A gear motor in a prosthetic hand pulls a 0.4 mm braided cord, and this part winds it up. The shaft is 4 mm in diameter and reaches 16 mm from the gearhead's face, with a flat 1.5 mm from its axis that begins 4 mm from the face. The cord must run at 4 mm from the axis; up to 4.9 turns are wound in use, and it pulls with as much as 87.5 N, which is 0.35 N m. The surrounding bed is 16.9 mm in diameter and free from 3.2 to 14.3 mm ahead of the gearhead. The same piece has to work either way round on the shaft. Twenty are made each year, and the cord must be replaceable.

At 4 mm cord radius the drum itself is 7.6 mm in diameter. It is 4 mm long: 4.9 working turns and two that always stay on take about 2.9 mm at 0.42 mm each. The resting turns hold most of the pull by friction, so the knot sees less than a third of it even at a friction of 0.1.

A 15.5 mm hub, 5 mm long, closes one side of the drum, and a 0.8 mm flange the other. The hub's thickness is useful: an M3 set screw gets about 4.5 mm of thread above the shaft's flat and stays below the rim.

The knot lies in a 3 mm pocket in the hub's outer face, behind a 0.8 mm eye that it can't pass, so a new cord is threaded and knotted from that face. The cord bends round the eye's edge at the drum with up to 25 N, and a sharp edge there could cut its fibres. So that edge is rounded to 0.2 mm, with abrasive cord drawn through the eye, since the flange is in a countersink's way. Two further 1.5 mm holes run through the hub. The bore is 4.02 mm for a close fit. All the round shapes are turned from 7075-T6, which is strong enough for small threads and thin flanges.

The model, in build123d:

```python
"""Winding pulley. z = 0 is the hub's outer face, not the gearhead's, and z runs from there toward the drum."""

from build123d import *

LEAD_IN = 0.3
CORD_D = 0.4
SHAFT_D = 4
WINCH_D, WINCH_BORE, DRUM_R, DRUM_L, HUB_L, WINCH_FLANGE = 15.5, SHAFT_D + 0.02, 4, 4, 5, 0.8  # the cord winds on a diameter of 8
WINCH_L = HUB_L + DRUM_L + WINCH_FLANGE
TIE_R, TIE_D, TIE_ANGLES = 5.2, 1.5, (212, 270, 325)
KNOT_D, KNOT_DEPTH, KNOT_EYE = 3, 2.5, 0.8  # the cord's knot lies in the first of the three holes, behind an eye that it can't pass
EYE_EDGE = 0.2  # radius of the eye's edge at the drum, made with abrasive cord; the winding cord bends round it
SET_TAP = 3
DRUM_D = 2 * DRUM_R - CORD_D
LOW = (Align.CENTER, Align.CENTER, Align.MIN)


def rod(start, end, d):
    start, end = Vector(start), Vector(end)
    return Solid.make_cylinder(d / 2, (end - start).length, Plane(start, z_dir=end - start))


r, drum, bore = WINCH_D / 2, DRUM_D / 2, WINCH_BORE / 2
with BuildPart() as pulley:
    with BuildSketch(Plane.XZ):
        Polygon((bore + LEAD_IN, 0), (r - LEAD_IN, 0), (r, LEAD_IN), (r, HUB_L), (drum, HUB_L), (drum, HUB_L + DRUM_L), (r, HUB_L + DRUM_L), (r, WINCH_L),
                (bore, WINCH_L), (bore, LEAD_IN), align=None)
    revolve(axis=Axis.Z)
    add(rod((0, 0, HUB_L / 2), (0, r + 1, HUB_L / 2), SET_TAP), mode=Mode.SUBTRACT)
    for angle in TIE_ANGLES[1:]:
        with PolarLocations(TIE_R, 1, angle):
            Cylinder(TIE_D / 2, HUB_L, align=LOW, mode=Mode.SUBTRACT)
    with PolarLocations(TIE_R, 1, TIE_ANGLES[0]):
        Cylinder(KNOT_EYE / 2, HUB_L, align=LOW, mode=Mode.SUBTRACT)
        Cylinder(KNOT_D / 2, KNOT_DEPTH, align=LOW, mode=Mode.SUBTRACT)
        with Locations((0, 0, KNOT_DEPTH)):
            Cone(KNOT_D / 2, 0, 0.3 * KNOT_D, align=LOW, mode=Mode.SUBTRACT)
    fillet(pulley.edges().filter_by(GeomType.CIRCLE).group_by(SortBy.RADIUS)[0].sort_by(Axis.Z)[-1], EYE_EDGE)

result = pulley.part
```
